Only one of the two parallel upper arms of a small robot is driven by a motor, and this bridge makes the other follow. The arms' inner faces are 16.8 mm apart and each arm is 3 mm thick. Along them from the shoulder axis, the right arm has 4.7 x 3.3 mm openings at 28 and 42 mm with an M3 x 10 screw entering at 35; the left arm has the same openings at 38 and 52 mm with its screw at 45. At motor stall the bridge passes about 3 N, square to the arms in their plane of swing. It must come off for repair. 2,000 a year.

Each M3 x 10 screw reaches 7 mm past its arm. If the two faced each other across 16.8 mm, their slots would leave under 2 mm between them. The 10 mm offset lets me shape the bridge as two halves, each 20 mm long and centred on its own screw, overlapping by 4 mm in the middle. Each slot then ends in solid sheet.

It is laser-cut from 3 mm acrylic. Each side has two 4.5 mm tabs, 14 mm apart, that take the load, and a slot with a cross pocket for a captive nut that draws the arm against the shoulder of the web.

The weakest line runs across the roots of two tabs, 9 mm of width together. There 3 N over the full span gives at most 50 N mm on 13.5 mm³, about 3.7 MPa. The steps where the halves meet are rounded to 1.5 mm, because acrylic cracks from sharp inside corners. The nut pockets and the tab roots stay square, the roots because a round there would hold the arm off the shoulder. They are where a crack would start. At the roots even three times 3.7 MPa is 11 MPa, and acrylic breaks at about 70. The pockets also carry the steady pull of the screws, which are therefore tightened to no more than 0.05 N m: about 83 N, which squeezes 5.7 mm² of sheet under the nut at about 15 MPa.

CAD program (CadQuery, mm):

```python
"""Cross web. x runs along the upper arms from the shoulder, y to the left."""

import cadquery as cq

T = 3  # extruded acrylic sheet, within 0.15
RUN_HOLE = 3.2  # an M3 screw passes or turns in it
PLAY = 0.2  # along a tab in its slot, and on each face of a pivot, where the screw sets it
LEAD_IN = 0.4  # on the corners of a tab
NUT_FLATS, NUT_H = 5.5, 2.4  # ISO 4032 M3
SLEEVE_L = 2
EAR_T = 2.5
HORN_TOP = 15
TURRET_W = 53
WEB_RIGHT, WEB_LEFT = 35, 45  # from the shoulder to the web's two screws, which are staggered
WEB_L, WEB_TAB, WEB_TAB_PITCH, WEB_BOLT = 20, 4.5, 14, 10  # at each arm
WEB_LAP = 4  # its two halves overlap by this
HORN_Y = TURRET_W / 2 + EAR_T - HORN_TOP
Y_UPPER_R = -HORN_Y
Y_FORE_L = HORN_Y - T  # right-hand face of the links that swing to the left of the left arm
Y_UPPER_L = Y_FORE_L - PLAY - SLEEVE_L - T  # right-hand face of the left arm, which a 2 mm spacer and the play keep clear of those links
WEB_W = Y_UPPER_L - Y_UPPER_R - T


def tabs(plane, length, width):
    """A pair of strips whose two ends are tabs, with lead-ins."""
    return (
        cq.Workplane(plane)
        .rarray(1, WEB_TAB_PITCH, 1, 2)
        .rect(length, width)
        .extrude(T)
        .edges("|Z")
        .chamfer(LEAD_IN)
    )


def nut_slot(plane, screw):
    """A slot along x for a screw of that length, which first passes one sheet, crossed by the pocket of its nut."""
    pocket = (
        cq.Workplane(plane)
        .center(T + (NUT_H + PLAY) / 2, 0)
        .rect(NUT_H + PLAY, NUT_FLATS + PLAY)
        .extrude(T)
    )
    return cq.Workplane(plane).rect(2 * (screw - T + 0.5), RUN_HOLE).extrude(T).union(pocket)


def half(plane):
    """One half of the web, from its arm to just past the middle."""
    length = (WEB_W + WEB_LAP) / 2
    return cq.Workplane(plane).center(length / 2, 0).rect(length, WEB_L).extrude(T)


# at each arm, with x into the web
right = cq.Plane(origin=(WEB_RIGHT, -WEB_W / 2, 0), xDir=(0, 1, 0), normal=(0, 0, 1))
left = cq.Plane(origin=(WEB_LEFT, WEB_W / 2, 0), xDir=(0, -1, 0), normal=(0, 0, 1))

web = (
    half(right)
    .union(half(left))
    .edges("|Z")
    .filter(lambda e: abs(e.Center().y) < WEB_LAP)
    .fillet(T / 2)
)
for end in (right, left):
    web = web.union(tabs(end, 2 * T, WEB_TAB)).cut(nut_slot(end, WEB_BOLT))

result = web
```
